- Lies under a server's motherboard and takes the pull of the screws that clamp the processor, so that the board doesn't.
- Datum: the processor's axis and the board's underside.
- The socket's load frame pulls with 1,000 N in all, at four M3 points, x = ±46, y = ±24 mm.
- The heat sink pulls with 325 N in all, at four M3 points, x = ±34, y = ±54 mm.
- The processor's push comes down through the board over 72 × 75 mm.
- Beneath: the steel chassis floor, 3 mm below the board, covered by a 0.25 mm film.
- Board supports, 4.2 mm across, stand at x = ±47, y = ±54 mm.
- Indoor air, warm. 2,000 a year.

Stiffness is what counts, and height is what's missing: 3 mm less the film. I take 2.5 mm galvanised steel, which leaves 0.25 mm free, less the adhesive film that insulates the plate from the board.

The outline is a cross. A body of 84 × 124 mm reaches the heat sink's points and passes 2.9 mm inside the board supports. Only over the middle 60 mm does it widen to 105 mm, for the load frame. At 2,000 a year a laser cuts this without a tool. Eight 4.2 mm holes take clinched M3 standoffs.

The weak spot is bow. If 1,000 N acted at the centre, the plate would sag 1,000 × 92³/(48 × 210,000 × 161) ≈ 0.5 mm between the frame's screws. The heat sink's 325 N would add 325 × 108³/(48 × 210,000 × 109) ≈ 0.4 mm between its own screws. Spread over the processor, the two lose about a fifth, which leaves some 0.7 mm against 0.25 mm free: expect the plate to come to rest on the film. Flatness under the socket has to be tested under full load.

CAD program (OpenSCAD, mm):

```openscad
// Backplate. Origin: on the processor's axis, at the plate's underside; the board lies on the top face, at z = 2.5.

$fn = 96;

CLINCH_HOLE = 4.2;  // as drawn; cut it 4.22 +0.08 for the standoffs that clinch in it
PLATE_T = 2.5;
FRAME = [101, 60, 1.5];  // the socket's load frame, screwed to the backplate
FRAME_HOLES = [for (x = [-46, 46], y = [-24, 24]) [x, y]];
SINK_HOLES = [for (x = [-34, 34], y = [-54, 54]) [x, y]];

module rounded_plate(width, height, radius) {
    offset(r = radius)
        square([width - 2 * radius, height - 2 * radius], center = true);
}

module plate() {
    linear_extrude(height = PLATE_T)
        difference() {
            union() {
                rounded_plate(84, 124, 5);
                rounded_plate(FRAME[0] + 4, FRAME[1], 5);
            }
            for (p = concat(SINK_HOLES, FRAME_HOLES))
                translate(p)
                    circle(d = CLINCH_HOLE);
        }
}

plate();
```
